This is the sheet on top of a shelf robot's turntable. It takes 5,900 N through four rubber pads, 130 × 170 mm, centred on a 380 × 540 mm rectangle.

Everything is measured from the turning axis. Beneath, it is welded to a ring 312 to 352 mm in diameter and to twelve ribs 10 mm thick. Three ribs run out under each pad to 381 mm radius, 14° apart. On a 332 mm circle the ring has twelve countersunk M6 screws, every 30°, heads 13.4 mm across and flush with the ring's top. Between them, at 45° to the axes, are four M8 threads for eye bolts with 20 mm collars, which must seat on the ring. A camera looks up through the middle, and its 204 mm window is bonded to the underside.

The body below is 650 × 940 mm; stay inside it. Lowered height is tight. 2,000 a year.

The ribs carry the load to the ring, so the sheet mostly bridges the gaps between them, about 70 mm under the pads' centres. A pad presses with 0.07 MPa. Over that gap it bends a 3 mm sheet to about 28 MPa, so 3 mm of S355 is enough and adds little height.

It is 600 × 850 mm, with ends bowed to 700 mm radius and corners of 85 mm. That holds all four pads and stays inside the body. The camera's hole is 180 mm, which leaves a 12 mm band for bonding the window.

Twelve 15 mm holes let the screw heads down onto the ring, so the plate can be unbolted from above. Four 21 mm holes pass the eye bolts' collars, and the hoisting load goes into the ring and not the thin sheet. It is laser-cut flat, then powder coated once everything is welded on.

The model, in FreeCAD:

```python
"""Lift plate."""

import math

import FreeCAD as App
import Part
from FreeCAD import Vector

END_R, CORNER_R = 700, 85
SIDES = (1, -1)


def polar(r, degrees, about=(0, 0)):
    return (about[0] + r * math.cos(math.radians(degrees)), about[1] + r * math.sin(math.radians(degrees)))


def ring_of(d, count, start=0):
    return [polar(d / 2, start + 360 * k / count) for k in range(count)]


def holes(body, points, d, z):
    return body.cut([Part.makeCylinder(d / 2, z[1] - z[0], Vector(x, y, z[0])) for x, y in points])


def plan(half_w, half_l):
    """The outline from above: straight sides, bowed ends, round corners."""
    end_y = half_l - END_R  # centre of the bow at the +y end
    corner_x = half_w - CORNER_R
    corner_y = end_y + math.sqrt((END_R - CORNER_R) ** 2 - corner_x ** 2)
    angle = math.degrees(math.atan2(corner_y - end_y, corner_x))
    bow_x, bow_y = polar(END_R, angle, (0, end_y))  # where the corner meets the bow
    mid_x, mid_y = polar(CORNER_R, angle / 2, (corner_x, corner_y))

    edges = []
    for s in SIDES:  # counterclockwise, half the outline at a time
        side_start = Vector(s * half_w, -s * corner_y, 0)
        side_end = Vector(s * half_w, s * corner_y, 0)
        bow_start = Vector(s * bow_x, s * bow_y, 0)
        bow_end = Vector(-s * bow_x, s * bow_y, 0)
        next_side = Vector(-s * half_w, s * corner_y, 0)
        edges += [
            Part.LineSegment(side_start, side_end).toShape(),
            Part.Arc(side_end, Vector(s * mid_x, s * mid_y, 0), bow_start).toShape(),
            Part.Arc(bow_start, Vector(0, s * half_l, 0), bow_end).toShape(),
            Part.Arc(bow_end, Vector(-s * mid_x, s * mid_y, 0), next_side).toShape(),
        ]
    return Part.Face(Part.Wire(edges))


PLATE_SCREWS = ring_of(332, 12)
PLATE_W = 600
PLATE_L = 850
PLATE_T = 3
PLATE_HOLE = 180
EYE_BOLTS = ring_of(332, 4, 45)  # over the ring's M8 threads, to hoist the robot; plain holes in this sheet

part = plan(PLATE_W / 2, PLATE_L / 2).extrude(Vector(0, 0, PLATE_T))
part = holes(part, [(0, 0)], PLATE_HOLE, (0, PLATE_T))
part = holes(part, PLATE_SCREWS, 15, (0, PLATE_T))
part = holes(part, EYE_BOLTS, 21, (0, PLATE_T))

result = part
Part.show(result)
```
